A sprung latch that holds a switch shaft in position needs a pivot standing on one side of a 3 mm steel plate, which has a reamed 6 mm hole for it. Measured from the plate's front face, the latch lies between 0.5 and 4.5 mm and has a bore of 10.1 mm; a cover sheet follows at 16.5 mm, and the pivot may not stand out behind the plate. As the latch is lifted, its spring pulls with 130 N, 9.5 mm in front of the plate, and its nose is pushed back with up to 245 N in the same direction and 257 N across it, together √(375² + 257²) = 455 N on the pivot. The latch must come off for service; it works greased at -25 to 40 °C, and we fit 3,000 a year.

The pivot is held at one end only, so its root in the thin plate matters most. A 6.03 mm spigot is pressed into the 6 mm hole and ends flush behind. A 14 mm collar rests on the plate's face and steadies the pivot against tilting, which 3 mm of press fit alone would do poorly.

The nose's load acts 2.5 mm in front of the plate, the spring's 9.5 mm: √((130 × 9.5 + 245 × 2.5)² + (257 × 2.5)²) = 1,960 N mm = 2.0 N m, or 91 MPa in the spigot even without the collar's help. Free-cutting steel is strong enough for that and suits a part that is all turning.

The collar is 0.4 mm thick and so keeps the latch 0.1 mm clear of it. The latch turns on a 10 mm journal. An 8 mm groove beyond it takes a retaining clip, which leaves another 0.2 mm and lets the latch come off without pressing the pivot out. The end stands 7.2 mm in front of the plate, well short of the cover.

The part in CadQuery (millimetres):

```python
"""Latch pivot. Shoulder pin in the plate for a latch of thickness t. z points forward; the plate's front face lies at z = 65."""

import cadquery as cq

PRESS = 0.03
PLATE_T = 3
PLATE_GAP = 62
DECK = PLATE_GAP + PLATE_T
CAM_T = 4
CAM_LAYER = 65.5
PIN_D = 10

layer = CAM_LAYER
t = CAM_T

clip = layer + t + 0.2

result = (
    cq.Workplane("XY", origin=(0, 0, PLATE_GAP))
    .circle((6 + PRESS) / 2).extrude(PLATE_T)
    .faces(">Z").workplane().circle(14 / 2).extrude(layer - 0.1 - DECK)
    .faces(">Z").workplane().circle(PIN_D / 2).extrude(clip - (layer - 0.1))
    .faces(">Z").workplane().circle(8 / 2).extrude(1.05)
    .faces(">Z").workplane().circle(PIN_D / 2).extrude(2.5 - 1.05)
    .faces("<Z or >Z").edges().chamfer(0.5)
)
```
